- One of a pair of links that guide a gripper's fingertip, one on each side of the finger.
- It joins two parallel 5 mm steel pins, 56.85 mm apart. Both are fixed in the link and turn in bushes in the neighbours, 7 mm long and flush with the neighbours' sides.
- Datum: the finger's middle plane. Palm and fingertip are 28 mm wide, so they end 14 mm from it, and the link must swing past both.
- The fingertip's pin is 38 mm long, centred on that plane, and should end flush.
- Pull: 660 N on the pair, normally shared.
- When the fingers wrap round a bar, the work presses on the pair's edges with about 175 N at mid length.
- Students' hands come near it.
- 12,000 a year.

The load is a pull with some bending, both in the link's own plane and sideways, and a flat bar with two holes is enough. I mill it from 7075-T6, tumble it so that its edges are safe to touch, and hard anodise it with the holes plugged, because a 0.05 mm coat would close them by about 0.05 mm.

The pin reaches 19 mm from the middle plane. With 0.2 mm of play beside the fingertip, 4.8 mm is left, and that is the thickness.

The bar is 11 mm wide with round ends, 3 mm of metal round each hole. The weakest section, across a hole, is 6 x 4.8 = 29 mm². Shared, the pull gives 11 MPa; if one link took it all, 23. A wrapped bar bends each link with 88 x 56.85 / 4 = 1,250 N mm, or 13 MPa.

The pull also bends the link sideways, because the middle of each bush lies 3.5 + 0.2 + 2.4 = 6.1 mm from the middle of the link's thickness. Shared, that is at most 330 x 6.1 = 2,010 N mm, or 87 MPa across a hole (6 x 4.8² / 6 = 23 mm³); if one link took it all, 175. With the pull itself that makes 98 and 198 MPa, and 7075-T6 yields at about 500.

The holes are 4.98 mm, so the pins press in and can't wander out, and all turning happens in the bushes.

CAD program (FreeCAD, mm):

```python
"""Inner link. The origin is on the palm pin's axis, in the face toward the finger, 14.2 mm from the finger's middle plane; Z points away from that plane."""

import math
import FreeCAD as App
import Part
from FreeCAD import Vector

KNUCKLE = 36
LINK_W = 11
LINK_T = 4.8
FINGER = 44
PIVOT_D = 5
TIGHT = 0.02
LINK_L = math.hypot(KNUCKLE, FINGER)


def drill(shape, spots, d, depth):
    for x, y in spots:
        shape = shape.cut(Part.makeCylinder(d / 2, depth, Vector(x, y, 0)))
    return shape


def link_outline():
    """A round-ended bar between the two pivot centres."""
    r = LINK_W / 2
    return Part.Face(Part.Wire([
        Part.LineSegment(Vector(0, -r, 0), Vector(LINK_L, -r, 0)).toShape(),
        Part.Arc(Vector(LINK_L, -r, 0), Vector(LINK_L + r, 0, 0), Vector(LINK_L, r, 0)).toShape(),
        Part.LineSegment(Vector(LINK_L, r, 0), Vector(0, r, 0)).toShape(),
        Part.Arc(Vector(0, r, 0), Vector(-r, 0, 0), Vector(0, -r, 0)).toShape(),
    ]))


outline = link_outline()
link = outline.extrude(Vector(0, 0, LINK_T))
link = drill(link, [(0, 0), (LINK_L, 0)], PIVOT_D - TIGHT, LINK_T)

result = link
Part.show(result)
```
